Four fingers of a prosthetic hand share this cover on the palm side of their first piece, so we need 20 a year. Datum: the knuckle's axis along x; z along the finger, palm at −y.

The finger piece is 16 wide and 15 thick at z = 7, and 14.2 × 13.4 at z = 26. Its seat for the cover runs from z = 10.85 to 23.65 and up to y = −4.2, with inner corners rounded 3.2 at the knuckle's end and 1 at the other. Its cheeks leave 12.2 mm between them at the knuckle's end. One cheek, at +x, has a 2.3 mm hole along x at y = −1.8, z = 20.2. The hole opens into a pocket for the screw's boss, which reaches out to x = 5.8 and up to y = 1, from z = 10 to 23.65.

In three fingers a drive lever presses a spring, 4 mm outside with 0.3 mm wire, against the cover at x = −3.6, z = 14, with up to 2 N. The lever's 3 mm pip ends at y = 0.5. After the lever has turned 16° toward the palm, the cover must stop that pip.

One cover for all four fingers saves a second drawing and a second spare; the finger without a spring simply leaves the pip unused.

It is a small resin print, made standing on its end. Outside it continues the finger's tapering shape. It is 12.5 mm long, with 0.15 of play at either end, and its corners follow the seat's 3.2 and 1 mm radii. The floor lies at y = −5.3, which leaves a wall of 1.5 to 2 mm.

A 3 mm pip fits inside the spring's 3.4 mm bore and keeps it in place. The pip's top is cut at 16°, so the lever's pip meets it flat; at the spring's centre that leaves it 1.8 mm high.

The screw comes from the side, so no head lies on the gripping face. It bites into a boss 4.55 mm wide that stands between the cheeks, beside the spring.

CAD program (CadQuery, mm):

```python
"""Root cover."""

import cadquery as cq

SMALL_PILOT = 1.6
ROOT_ROWS = [(-8, 16, 15), (7, 16, 15), (16, 15.2, 14), (26, 14.2, 13.4), (37, 13.6, 12.4)]       # z, width, thickness
ROOT_CORNER, ROOT_ROOM, ROOT_FLOOR, FORK_ROOM = 2.7, 6.1, 5.3, 4.7
PAD_Z = (11, 23.5)
PAD_SEAM = -4.2
PAD_CORNERS = (3.2, 1)
PAD_BOSS_Z = 12
PAD_BOSS_X = (1.25, 5.8)
PAD_BOSS_Y = 0.8
PAD_BOSS_BEVEL = (2.1, 3.1)
PAD_SCREW = (-1.8, 20.2)
LUG_X = (1.25, 5.85)
SPRING_AT = (-3.6, 14)
PIP_D = 3
PIP_Y = 0.5
GIVE = 16
FAR = 200


def root_skin():
    rows = [
        cq.Sketch().rect(width, thickness).vertices().fillet(ROOT_CORNER).reset().moved(cq.Location(cq.Vector(0, 0, z)))
        for z, width, thickness in ROOT_ROWS
    ]
    return cq.Workplane("XY").placeSketch(*rows).loft(ruled=True)


def pad_block():
    """A root's cover seen from the side, extruded across the root."""
    low, high = PAD_Z
    r_low, r_high = PAD_CORNERS
    return (
        cq.Workplane("YZ")
        .moveTo(-FAR, low)
        .lineTo(PAD_SEAM - r_low, low)
        .tangentArcPoint((PAD_SEAM, low + r_low), relative=False)
        .lineTo(PAD_SEAM, high - r_high)
        .tangentArcPoint((PAD_SEAM - r_high, high), relative=False)
        .lineTo(-FAR, high)
        .close()
        .extrude(FAR, both=True)
    )


room = (
    cq.Workplane("XZ", origin=(0, -ROOT_FLOOR, 0))
    .polyline([(-ROOT_ROOM, 0), (LUG_X[0], 0), (LUG_X[0], 30), (-FORK_ROOM, 30), (-FORK_ROOM, 22), (-ROOT_ROOM, 15.5)])
    .close()
    .extrude(-5)
)

# boss for the screw
boss = (
    cq.Workplane("YZ", origin=(PAD_BOSS_X[0], 0, 0))
    .polyline([
        (-ROOT_FLOOR, PAD_BOSS_Z),
        (PAD_BOSS_Y, PAD_BOSS_Z),
        (PAD_BOSS_Y, PAD_Z[1] - PAD_BOSS_BEVEL[1]),
        (PAD_BOSS_Y - PAD_BOSS_BEVEL[0], PAD_Z[1]),
        (-ROOT_FLOOR, PAD_Z[1]),
    ])
    .close()
    .moveTo(*PAD_SCREW)
    .circle(SMALL_PILOT / 2)
    .extrude(PAD_BOSS_X[1] - PAD_BOSS_X[0])
)

# pip of the spring, on which the lever's pip stops
above_pip = (
    cq.Workplane("XY")
    .box(2 * FAR, FAR, 2 * FAR, centered=(True, False, True))
    .translate((0, PIP_Y, 0))
    .rotate((0, 0, 0), (1, 0, 0), GIVE)
)
pip = cq.Workplane("XZ").moveTo(*SPRING_AT).circle(PIP_D / 2).extrude(ROOT_FLOOR).cut(above_pip)

result = root_skin().intersect(pad_block()).cut(room).union(boss).union(pip)
```
